Between a robot's base shell and the control nose in front of it stands a wall that closes the shell. x is from the centre, z up from the shell's lower edge.

- Shell behind: 528 mm wide, 108 high, upper corners of radius 20, open at the front.
- Nose in front: 508 mm wide, welded on; its sheet meets the wall at z 103 above and z 0 to 1.5 below.
- Two tabs of the nose, 1.5 mm thick, run back through the wall to the frame. Their outer faces are at x ±254, and they span z 15.5 to 71.5.
- Switch bodies and leads cross the wall anywhere within x ±220, z 10 to 82.
- The tabs carry the nose; no axis load reaches the wall.
- Visible at its rim, wiped with solvent.
- 1,200 a year.

With switches and leads crossing almost everywhere, separate holes would have to follow every control. One window of 480 x 90 mm passes them all and leaves a frame that still closes the shell's edge.

The outline repeats the shell's, radius 20 included. Above the window 12 mm of sheet remain, below it 6 mm, and 24 mm at each side. Above and below the tabs the nose's ends stand 14 mm outside the window, so the weld has metal behind it. Along the tabs it joins them to the window's edge, across a gap of 0.2 mm.

At the tabs the window widens to 508.4 mm over a height of 56.4 mm. That is 0.2 mm of clearance outside and at each end: the tabs slip through, and they locate the nose for welding.

The wall is a flat laser-cut blank of 2 mm DC01 with brushed edges. It is powder coated together with the nose after welding, so the joint is covered too.

The model, in CadQuery:

```python
"""Front wall. Here z counts from the bench, 20 mm below the shell's lower edge; the face toward the nose lies on y = 0."""

import cadquery as cq

PANEL = 2
BASE_HALF = 264
FOOT_H, DECK_Z, SHELL_R = 20, 128, 20
FLOOR_Z = FOOT_H + PANEL
MEMBER_H = 83
MEMBER_Z = FLOOR_Z + MEMBER_H / 2
NOSE_HALF = 254
NOSE_TOP = 126
TAB_H = 56

wall = (
    cq.Workplane("XZ", origin=(0, 0, (FOOT_H + DECK_Z) / 2))
    .rect(2 * BASE_HALF, DECK_Z - FOOT_H)
    .extrude(-PANEL)
    .edges("|Y")
    .edges(">Z")
    .fillet(SHELL_R)
)

tab, low, high = NOSE_HALF + 0.2, FLOOR_Z + 4, NOSE_TOP - 10
window = (
    cq.Workplane("XZ", origin=(0, 0, (low + high) / 2))
    .rect(2 * (NOSE_HALF - 14), high - low)
    .extrude(-PANEL)
    .edges("|Y")
    .fillet(4)
)
tab_slots = (
    cq.Workplane("XZ", origin=(0, 0, MEMBER_Z))
    .rect(2 * tab, TAB_H + 2 * 0.2)
    .extrude(-PANEL)
)

result = wall.cut(window.union(tab_slots))
```
